- Back half of a toy figure's head. It carries the eye and the neck's bearing; 100,000 a year.
- Datum: the eye's centre. Depths run backward from it.
- Front shell, ABS: meets it at 7.5 mm on an oval that reaches 13.6 mm to the crown, 14.8 mm to each side and 18.2 mm to the chin. Its lip, set in 1.25 mm, reaches 1.4 mm further back. Two lugs, 1.1 mm wide, stand 8.7 mm toward the chin, from 9.5 to 11.6 mm deep, with tips 13.15 mm from the mid-plane. Each stands 0.9 mm out from a tab, 3 mm wide and 1.1 mm thick, that runs back inside this shell's wall. They must latch.
- Eyeball, ABS: flat back at 8 mm, with a 12 mm ring 1.8 mm long. It must sit centred.
- Neck bearing, ABS: a round-ended foot, 19.6 by 14.8 mm, with its face at 17.5 mm and its centre 3.8 mm toward the chin. A 9.6 mm sleeve, drafted to 9.4 mm at its end, runs 4.3 mm inward from it along its own axis, leaning 50° toward the crown; its axis crosses that face 0.9 mm toward the chin. The neck's two hooked prongs turn just past the sleeve's end; they reach 2.4 mm beyond it and are up to 8 mm across.
- Nothing may come loose under 20 N on the eye.

All three neighbours are ABS and stay for good, so this shell is ABS and they are cemented to it.

It is a cup with a wall of about 2.5 mm, moulded in a two-plate mould. The bearing's foot drops into a pocket from behind, with 0.05 mm all round for cement. The pocket keeps a 1.4 mm floor with an opening for the sleeve and the prongs.

Two curved ribs, 6 mm wide, rise from the inside to the eyeball's flat back. Their inner faces lie on a 12.1 mm circle, so the ring drops between them and aims the eye before the face is on.

The front shell's lip enters a recess with 0.1 mm of play. For the lugs there is a window of 1.5 by 3 mm in each side. The wall there is thinned to about 1 mm and freed by a slit beside the window, so that it springs. A small slide on each side forms both openings.

CAD program (CadQuery, mm):

```python
"""Rear shell. The back of the head, which carries the knuckle (the neck's bearing) and the eyeball.

The origin is the eye's centre. z runs out through the eye, so depths are negative, and x runs toward the chin.
"""

import math
import cadquery as cq

TUBE_D = 9.5
DRAFT = 1
CEMENT_GAP = 0.1  # on the diameter of every solvent-cemented seat
LEAD_IN = 0.3
SEAM, SEAM_GAP, SEAM_DRAFT = -7.5, 0.15, 6
WAIST = (13.6, SEAM, 14.8, SEAM, 18.2, SEAM, 2.25)
SKULL = [
    WAIST,
    (12.4, -13, 14.4, -13, 17.8, -13, 2.25),
    (11.2, -17.5, 12.8, -17.5, 14.6, -17.5, 2.25),
    (9.8, -20.3, 10.6, -20.3, 10.6, -20.3, 2.25),
    (5.5, -22, 5.5, -22, 5.5, -22, 2.1),
    (1, -22.5, 1, -22.5, 1, -22.5, 2),
]
SKULL_ROOM = [(-6, 11.4, 12.6, 16, 2.25), (-12.5, 10.1, 12, 15.2, 2.25), (-16.3, 9, 10.8, 12.8, 2.25), (-18.4, 8, 8.9, 9.1, 2.25), (-19.8, 4.5, 4.5, 4.5, 2.1)]
FLAP_ROOM = [(-7, 12.6, 13.75, 17.15, 2.25), (-12, 11.5, 13.4, 16.8, 2.25), (-15, 10.8, 12.7, 15.7, 2.25)]
LIP_AT, LIP_H, LIP_PLAY = 1.25, 1.4, 0.1
VENT_X, VENT_Z, VENT_L, VENT_W = 8.7, -10.9, 3, 1.5  # the latch window in each side of the rear shell
CREASE_X, CREASE_END, CREASE_W = 11, -14.8, 1  # the slit beside it, which frees the wall to spring
FLAP_W = 11  # so much of that wall is thinned
TAB_T = 1.1
LUG_Y = 13.15
LUG_H = 0.9
LUG_PLAY = 0.1
FOOT_X, FOOT_L, FOOT_W, FOOT_TOP = 3.8, 19.6, 14.8, -17.5  # the knuckle's foot, let flush into the back of the head
FOOT_WALL, PASSAGE_X, PASSAGE_L, PASSAGE_W = 1.4, 2, 16.8, 10.2  # its pocket, and the opening in that for the pivot
RIB_T, RIB_W = 1.5, 6  # two curved ribs seat and centre the eyeball
EYE_D = 22
EYE_BACK = -8
PILOT_D = 12
PILOT_L = 1.8
LIP_END = SEAM - LIP_H


def tan(degrees):
    return math.tan(math.radians(degrees))


def ring(crown, crown_z, flank, flank_z, chin, chin_z, n, count=24):
    """A section round the pod through its crown, both flanks and its chin. n: 2 is an ellipse, more is fuller."""
    points = []
    for k in range(count):
        c, s = math.cos(k * math.tau / count), math.sin(k * math.tau / count)
        full = (abs(c) ** n + abs(s) ** n) ** (-1 / n)
        z = flank_z + (chin_z - crown_z) / 2 * c + ((chin_z + crown_z) / 2 - flank_z) * c * c
        points.append(cq.Vector((chin - crown) / 2 + (chin + crown) / 2 * c * full, flank * s * full, z))
    return cq.Wire.assembleEdges([cq.Edge.makeSpline(points, periodic=True, parameters=list(range(count + 1)))])


def eased(rows, between=3):
    """More sections, on curves that pass through the given ones, never overshoot them, and leave the first at the seam's draft."""
    steps = [math.dist(a[:6], b[:6]) for a, b in zip(rows, rows[1:])]
    rates = [[(v - u) / h for u, v in zip(a, b)] for a, b, h in zip(rows, rows[1:], steps)]
    first = [max(rate, -tan(SEAM_DRAFT) * abs(rates[0][1])) if i in (0, 2, 4) else rate for i, rate in enumerate(rates[0])]
    slopes = [first, *([2 * p * q / (p + q) if p * q > 0 else 0 for p, q in zip(a, b)] for a, b in zip(rates, rates[1:])), rates[-1]]
    out = []
    for k, h in enumerate(steps):
        for t in (i / between for i in range(between)):
            weights = ((1 + 2 * t) * (1 - t) ** 2, t * t * (3 - 2 * t), t * (1 - t) ** 2 * h, t * t * (t - 1) * h)
            out.append([sum(w * v for w, v in zip(weights, column)) for column in zip(rows[k], rows[k + 1], slopes[k], slopes[k + 1])])
    return [*out, rows[-1]]


def pod(rows):
    """A smooth solid through the sections."""
    return cq.Solid.makeLoft([ring(*row) for row in eased(rows)])


def level(rows):
    return [(crown, z, flank, z, chin, z, n) for z, crown, flank, chin, n in rows]


def band(inset, low, high):
    """The waist's outline, set in and drawn between two heights; it is widest at the top."""
    crown, _, flank, _, chin, _, n = WAIST
    rows = [(z, crown - d, flank - d, chin - d, n) for z, d in ((low, inset + (high - low) * tan(DRAFT)), (high, inset))]
    return cq.Solid.makeLoft([ring(*row) for row in level(rows)])


def foot(grown=0, top=FOOT_TOP):
    """The outline of the knuckle's foot, drawn out backward from a height with its draft."""
    length, width = FOOT_L + 2 * grown, FOOT_W + 2 * grown
    flare = 2 * TUBE_D * tan(DRAFT)
    return (
        cq.Workplane("XY", origin=(FOOT_X, 0, top))
        .slot2D(length, width)
        .workplane(offset=-TUBE_D)
        .slot2D(length + flare, width + flare)
        .loft(ruled=True)
    )


def skull_skin():
    """The outside of the rear shell, with the pocket for the knuckle's foot."""
    above = cq.Workplane("XY", origin=(0, 0, SEAM - SEAM_GAP)).box(3 * EYE_D, 3 * EYE_D, EYE_D, centered=(True, True, False))
    return cq.Workplane(obj=pod(SKULL)).cut(above).cut(foot(CEMENT_GAP / 2))


def skull_room():
    """The inside of the rear shell: it thins the wall at each latch, and leaves the back of the knuckle's pocket and the eyeball's two ribs."""
    floor, pilot = FOOT_TOP + FOOT_WALL, (PILOT_D + CEMENT_GAP) / 2
    drawn = (EYE_BACK - PILOT_L - FOOT_TOP) * tan(DRAFT)
    inside = [(pilot - drawn, FOOT_TOP), (pilot, EYE_BACK - PILOT_L), (pilot, EYE_BACK - LEAD_IN), (pilot + LEAD_IN, EYE_BACK)]
    flare = 2 * (EYE_BACK - FOOT_TOP) * tan(DRAFT)
    rib_zone = (
        cq.Workplane("XY", origin=(0, 0, EYE_BACK))
        .rect(RIB_W, EYE_D)
        .workplane(offset=FOOT_TOP - EYE_BACK)
        .rect(RIB_W + flare, EYE_D + flare)
        .loft(ruled=True)
    )
    ribs = (
        cq.Workplane("XZ")
        .polyline([*inside, (pilot + RIB_T, EYE_BACK), (pilot + RIB_T + drawn, FOOT_TOP)])
        .close()
        .revolve(360, (0, 0, 0), (0, 1, 0))
        .intersect(rib_zone)
    )

    narrowing = 2 * TUBE_D * tan(DRAFT)
    zone = (
        cq.Workplane("XY", origin=(CREASE_X + CREASE_W - FLAP_W / 2, 0, SEAM + 1))
        .rect(FLAP_W, 2 * EYE_D)
        .workplane(offset=-TUBE_D)
        .rect(FLAP_W - narrowing, 2 * EYE_D - narrowing)
        .loft(ruled=True)
    )
    flaps = zone.intersect(cq.Workplane(obj=cq.Solid.makeLoft([ring(*row) for row in level(FLAP_ROOM)])))

    widening = 2 * FOOT_WALL * tan(DRAFT)
    passage = (
        cq.Workplane("XY", origin=(PASSAGE_X, 0, FOOT_TOP))
        .slot2D(PASSAGE_L, PASSAGE_W)
        .workplane(offset=FOOT_WALL)
        .slot2D(PASSAGE_L + widening, PASSAGE_W + widening)
        .loft(ruled=True)
    )
    return (
        cq.Workplane(obj=band(LIP_AT - LIP_PLAY, LIP_END, SEAM + 1))
        .cut(zone)
        .union(cq.Workplane(obj=pod(level(SKULL_ROOM))))
        .union(flaps)
        .cut(foot(FOOT_WALL, floor))
        .cut(ribs)
        .union(passage)
    )


def latch_openings(reach=EYE_D):
    """The window and the slit in the -y side of the rear shell."""
    side = cq.Workplane("XZ", origin=(0, -(LUG_Y - LUG_H - 2 * TAB_T), 0))
    window = side.center(VENT_X, VENT_Z).rect(VENT_W, VENT_L).extrude(reach).edges("|Y").fillet(LUG_PLAY)
    slit = (
        cq.Workplane("XZ", origin=(CREASE_X, -(LUG_Y - LUG_H - 2 * TAB_T), SEAM))
        .slot2D(2 * (SEAM - CREASE_END), CREASE_W, 90)
        .extrude(reach)
    )
    return window.union(slit)


openings = latch_openings()
shell = skull_skin().cut(skull_room()).cut(openings).cut(openings.mirror("XZ"))

result = shell
```
